This gear takes the drive from a toy's motor, turns it through a right angle and passes it to the next wheel. Positions are along the gear's axis, from the point where the motor's axis crosses it.

- Motor pinion: acetal, 10 teeth, module 0.5, lying from 5.8 to 9.8 mm from the gear's axis. Ratio wanted: 3 to 1.
- Next wheel: acetal, 30 teeth, module 0.5, profile shift -0.25, 10 mm away, from 6.9 to 9.2 mm along the axis. Ratio wanted: 3 to 1. This gear should also keep that wheel from drifting toward the motor.
- It runs on a fixed steel pin of 2.0 mm. Round the pin, a boss of the gearbox, 4.5 mm across, comes from the motor's side, ends at 3.0 mm and stops this gear that way.
- The gearbox wall is at 15.6 mm, and a radius of 9.4 mm is free round the axis.
- 3,000 rpm, up to 4.5 mN m, both ways, greased.
- Yearly need: 200,000.

Both mating gears are acetal, so this one is nylon: unlike plastics wear each other less. The right angle is made by a crown wheel, 30 teeth on the face of a disc 17.2 mm across and 1.4 mm thick. Its teeth run from radius 7.2 to 8.5 mm, well inside the motor pinion's length, so small errors in the motor's place do not matter.

The second pinion has 10 teeth with a shift of +0.25, which thickens their roots and keeps the centres at 10 mm. Its load is small: 4.5 mN m / 2.5 mm = 1.8 N.

Between disc and pinion is a hub of 8 mm, whose face keeps the next wheel in its plane. The motor pinion pushes the crown away from itself, so a 3.9 mm nose runs on to 15.5 mm and carries that thrust to the wall. The nose also lengthens the 2.15 mm bore to 12.4 mm, which keeps the disc from tilting. The crown teeth form in one half of the mould and the pinion in the other.

CAD program (build123d, mm):

```python
"""First gear. Crown wheel and pinion. Z runs along the gear's axis, from the point where the motor's axis crosses it."""

import math
from build123d import *

DRAFT, FINE = 1.0, 0.7  # degrees: usual faces; ribs, bosses and long walls
PIN_RUN = 2.15
MODULE = 0.5
BACKLASH = 0.07
MOTOR_PINION = (10, 0)
FIRST_CROWN = 30
PINION = (10, 0.25)


def sin(a):
    return math.sin(math.radians(a))


def cos(a):
    return math.cos(math.radians(a))


def tan(a):
    return math.tan(math.radians(a))


def toward(at, distance, angle):
    return at[0] + distance * cos(angle), at[1] + distance * sin(angle)


CASE_FAR = 15.6
INNER_GEARS = (6.9, 9.2)
THRUST_HUB_D = 8.0  # under a pinion, it keeps the next wheel in its plane
Z = Vector(0, 0, 1)


def rod(d, at, way, length, draft=0.0):
    """A round boss or hole, d across where it starts; it narrows by draft degrees a side."""
    plane = Plane(at, z_dir=way)
    return Solid.make_cone(d / 2, d / 2 - length * tan(draft), length, plane) if draft else Solid.make_cylinder(d / 2, length, plane)


def around(shape, count, start=0.0):
    return [shape.rotate(Axis.Z, start + 360 * k / count) for k in range(count)]


def spur(gear, z0, z1, tooth_at=0.0, module=MODULE):
    """Involute teeth of 20 degrees, with one tooth's middle at the angle tooth_at."""
    teeth, shift = gear
    pitch, addendum = module * teeth / 2, 0.7 if teeth < 10 else 0.9 if teeth < 14 else 1.0
    base, root, tip = pitch * cos(20), pitch - module * (1.25 - shift), pitch + module * (addendum + shift)
    roll = lambda r: math.degrees(math.tan(math.acos(min(base / r, 1))) - math.acos(min(base / r, 1)))
    half = lambda r: math.degrees((math.pi * module / 2 + 2 * shift * module * tan(20) - BACKLASH) / (2 * pitch)) + roll(pitch) - roll(r)
    flank = [root, (max(base, root) + tip) / 2 - 0.1, tip]
    edges = []
    for k in range(teeth):
        middle = tooth_at + 360 * k / teeth
        up, down = ([toward((0, 0), r, middle + way * half(r)) for r in flank[::-way]] for way in (-1, 1))
        edges += [Edge.make_three_point_arc(*up), Edge.make_line(up[-1], down[0]), Edge.make_three_point_arc(*down),
                  Edge.make_line(down[-1], toward((0, 0), root, middle + 360 / teeth - half(root)))]
    return Solid.extrude(Face(Wire(edges)), Z * (z1 - z0)).translate(Z * z0)


def face_teeth(count, root_z, tip_z, sections, start=0.0):
    """Teeth on a wheel's face; each section is (radius, width at the root, width at the tip)."""
    ends = [Wire.make_polygon([(r, -root / 2, root_z), (r, root / 2, root_z), (r, tip / 2, tip_z), (r, -tip / 2, tip_z)]) for r, root, tip in sections]
    return around(Solid.make_loft(ends, ruled=True), count, start)


def pin_bore(z0, z1, d=PIN_RUN):
    return [rod(d, (0, 0, z0), Z, z1 - z0), rod(d + 0.6, (0, 0, z0), Z, 0.4, 45), rod(d + 0.6, (0, 0, z1), -Z, 0.4, 45)]


with BuildPart() as gear:
    pitch_z = MODULE * MOTOR_PINION[0] / 2
    add(rod(17.2, (0, 0, pitch_z + 0.6), Z, 1.4))
    add(face_teeth(FIRST_CROWN, pitch_z + 0.6, pitch_z - 0.4, [(7.2, 1.0, 0.56), (8.5, 1.4, 0.33)], 180 / FIRST_CROWN))
    add([rod(THRUST_HUB_D, (0, 0, pitch_z + 2), Z, INNER_GEARS[0] - pitch_z - 2.1, DRAFT), spur(PINION, INNER_GEARS[0] - 0.1, INNER_GEARS[1] + 0.3)])
    add(rod(3.9, (0, 0, INNER_GEARS[1]), Z, CASE_FAR - 0.1 - INNER_GEARS[1], FINE))  # takes the crown's thrust to the case
    add(pin_bore(pitch_z + 0.6, CASE_FAR - 0.1), mode=Mode.SUBTRACT)

result = gear.part
```
